On a teaching model of the Earth's orbit, a pointer sweeps once a year over a round date scale. The scale lies in a shallow metal dish whose flat floor is 118.6 mm across, around a central post of 19 mm. The pointer's tip passes 49 mm from the centre, about 7 mm above the scale. Teachers read it to within a week from beside the table, and write the month names on it in their own language. It carries no load, is used indoors, and is wanted in 200 copies a year.

The scale is a flat disc of card, 0.5 mm thick and 118 mm across, so it drops into the dish with 0.3 mm all round. The 19.5 mm hole clears the post. Card takes a pen, which the month names need, and a laser cuts the outline and engraves the marks in one setting, with no printing plate for 200 pieces.

A year divides into 72 ticks, 5.1 days apart, inside the week asked for. Twelve of them are long, from 39 to 57 mm radius, and mark the months; the pointer's tip falls within their length. The others run from 52 to 57 mm. That leaves a clear band 13 mm deep between the long ticks for writing. The lines are 0.15 mm wide and 0.3 mm deep, which leaves 0.2 mm of card beneath.

The model, in FreeCAD:

```python
"""Calendar card."""

import FreeCAD as App
import Part
from FreeCAD import Vector

CARD_R = 59
CARD = 0.5
MONTHS, TICKS_A_MONTH = 12, 6
SOCKET_D = 19


def calendar_ticks():
    """(angle, inner radius, outer radius) of the ticks: long for the months, short for their sixths."""
    count = MONTHS * TICKS_A_MONTH
    return [(k * 360 / count, CARD_R - (7 if k % TICKS_A_MONTH else 20), CARD_R - 2) for k in range(count)]


card = Part.makeCylinder(CARD_R, CARD).cut(Part.makeCylinder(SOCKET_D / 2 + 0.25, CARD))

ticks = []
for angle, inner, outer in calendar_ticks():
    tick = Part.makeBox(outer - inner, 0.15, 0.3, Vector(inner, -0.15 / 2, CARD - 0.3))
    tick.rotate(Vector(0, 0, 0), Vector(0, 0, 1), angle)
    ticks.append(tick)

result = card.cut(ticks)
Part.show(result)
```
